- Function: fasten the lower end of a return spring to a drone's leg, at a height that can be adjusted.
- Leg: carbon tube, 24 mm outside, which must not be drilled.
- Spring end: a flat eye, 1.2 mm thick, 5.5 mm across, with a 3.05 mm hole. Its centre lies 20 mm from the tube's axis, and the hole's axis is square to the tube.
- Pull: about 20 N with the leg down, upward and within 7° of the tube's direction. The eye turns a little as the leg swings.
- It is fitted while the tube's upper end is free, and must come off again for repair.
- Outdoors, -10 to 40 °C.
- 4,000 a year.

The tube may not be drilled, so the collar has to grip by friction, and the spring needs a pin. One M3 screw does both jobs.

The ring is 10 mm high and 29 mm across, with a 24.1 mm bore that slides on freely. A lug on one side is split by a slot about 3 mm wide, which also opens the ring. The spring's 1.2 mm eye sits in this slot on the screw, 20 mm from the tube's axis. Tightening the screw draws the two ears together and closes the ring on the tube; the slot starts wide enough to leave the eye free to turn.

PA6-GF30 lets the 2.45 mm ring flex shut and still holds the screw's tension. The part is moulded with its parting line round the middle, and both halves form the slot, so no slide is needed. The bore is chamfered at both ends to lead the tube in. Only the cross hole is drilled.

The part in build123d (millimetres):

```python
"""Spring collar."""

from build123d import *

CLEAR3 = 3.4
LEAD_IN, TUBE_PLAY = 0.6, 0.1  # chamfer of a bore, and a clamp's clearance before it is drawn shut
LEG_D = 24
LEG_SOCKET_D = 29
LUG = 5
COLLAR_Y = 20
CUT = Mode.SUBTRACT


def outline(points, radius=0):
    area = sum(a[0] * b[1] - a[1] * b[0] for a, b in zip(points, [*points[1:], points[0]]))
    with BuildSketch() as sketch:
        Polygon(*(points if area > 0 else points[::-1]), align=None)
        if radius:
            fillet(sketch.vertices(), radius)
    return sketch.sketch


def oblong(x0, x1, y0, y1, radius=0):
    return outline([(x0, y0), (x1, y0), (x1, y1), (x0, y1)], radius)


def discs(d, points=((0, 0),)):
    with BuildSketch() as sketch:
        with Locations(*points):
            Circle(d / 2)
    return sketch.sketch


def pad(sketch, start, end, plane=Plane.XY, draft=0, mode=Mode.ADD):
    """Extrudes a sketch between two levels over a plane; with draft it narrows toward the end."""
    pull = (0, 0, 1 if end > start else -1)
    with BuildPart() as feature:
        extrude(sketch, abs(end - start), dir=pull)
    solids = feature.solids()
    if draft:
        solids = [s.draft([f for f in s.faces() if abs(f.normal_at().Z) < 0.5], Plane((0, 0, 0), z_dir=pull), draft) for s in solids]
    add([plane.offset(start) * s for s in solids], mode=mode)


def pad_both(sketch, half, plane=Plane.XY, draft=1, mode=Mode.ADD):
    """A drafted extrusion to both sides of a parting plane."""
    pad(sketch, 0, half, plane, draft, mode)
    pad(sketch, 0, -half, plane, draft, mode)


def holes(d, points, start, end, plane=Plane.XY):
    pad(discs(d, points), start, end, plane, mode=CUT)


def turned(profile, plane=Plane.XY, mode=Mode.ADD):
    """Revolves (diameter, height) points about the plane's normal."""
    revolve(plane * (Plane.XZ * outline([(d / 2, z) for d, z in profile])), Axis(plane.origin, plane.z_dir), mode=mode)


drilled = True

bore = LEG_D + TUBE_PLAY
with BuildPart() as collar:
    pad_both(discs(LEG_SOCKET_D), 5)
    pad_both(oblong(-LUG, LUG, 11, COLLAR_Y + 4.5, 1), 4)
    turned([(0, -5), (bore + 2 * LEAD_IN, -5), (bore, LEAD_IN - 5), (bore, 5 - LEAD_IN), (bore + 2 * LEAD_IN, 5), (0, 5)], mode=CUT)
    for side in (1, -1):
        pad(oblong(-1.6, 1.6, 8, 28), side * 5, 0, draft=1, mode=CUT)
    if drilled:
        holes(CLEAR3, [(COLLAR_Y, 0)], -8, 8, Plane.YZ)

result = collar.part
```
